- Needed: two a year, one in the base of each robot arm.
- Task: grip the arm's whole harness on the vertical axis, between the supply connector and the first joint. That joint turns 175° each way and twists the cables above.
- Supports: two posts, 8 mm across flats, with M4 threads in their tops, 24 mm either side of the axis.
- Harness: eleven 3 mm cables in a 14 mm bundle, held in a silicone grommet 17.2 mm across and 8 mm long. The grommet is pressed in from above and must not be pulled through downward.
- Earth: a ring terminal 0.8 mm thick lies under each M4 × 16 screw. Current passes between the terminals through this part.

Because the earth current crosses it, the clamp is metal: 6061, left bare under the terminals. It is a plain milled plate of 60 × 24 × 10 mm with 6 mm corner radii.

The grommet sits in a 17 mm bore, 8 mm deep, which squeezes it by 0.2 mm. Below that a 14.5 mm hole passes the bundle and leaves a lip 2 mm thick, so a pull from below can't draw the grommet out. At the narrowest place 3.5 mm of metal remains beside the bore.

Two 4.5 mm holes, 48 mm apart, fit the posts. With 10 mm of plate and a terminal under the head, an M4 × 16 screw still has 5.2 mm in the post.

CAD program (FreeCAD, mm):

```python
"""Base clamp. Stands on two posts, and holds the grommet that grips the whole harness between the connector and J1"""

import math
import FreeCAD as App
import Part
from FreeCAD import Vector

CLEAR = {2: 2.4, 2.5: 2.9, 3: 3.4, 4: 4.5, 5: 5.5, 8: 9, 12: 13.5}
HARNESS_WAY = 14.5
GROMMET_D = 17
GROMMET_LENGTH = 8
BASE_POST_AT = 24
BASE_CLAMP = (60, 24, 10)


def polar(r, angle):
    return r * math.cos(math.radians(angle)), r * math.sin(math.radians(angle))


def drilled(d, depth, at):
    return Part.makeCylinder(d / 2, depth, at, Vector(0, 0, -1))


def up(z):
    return Vector(0, 0, z)


def circle_of(r, count, start, face):
    """Places on a bolt circle; face is up(z), the height of the face drilled."""
    return [Vector(*polar(r, start + 360 * k / count), 0) + face for k in range(count)]


length, width, thick = BASE_CLAMP
clamp = Part.makeBox(length, width, thick, Vector(-length / 2, -width / 2, 0))
clamp = clamp.makeFillet(6, [e for e in clamp.Edges if e.BoundBox.ZLength > thick / 2])

clamp = clamp.cut(drilled(HARNESS_WAY, thick, up(thick)))
clamp = clamp.cut(drilled(GROMMET_D, GROMMET_LENGTH, up(thick)))
for at in circle_of(BASE_POST_AT, 2, 0, up(thick)):
    clamp = clamp.cut(drilled(CLEAR[4], thick, at))

result = clamp
Part.show(result)
```
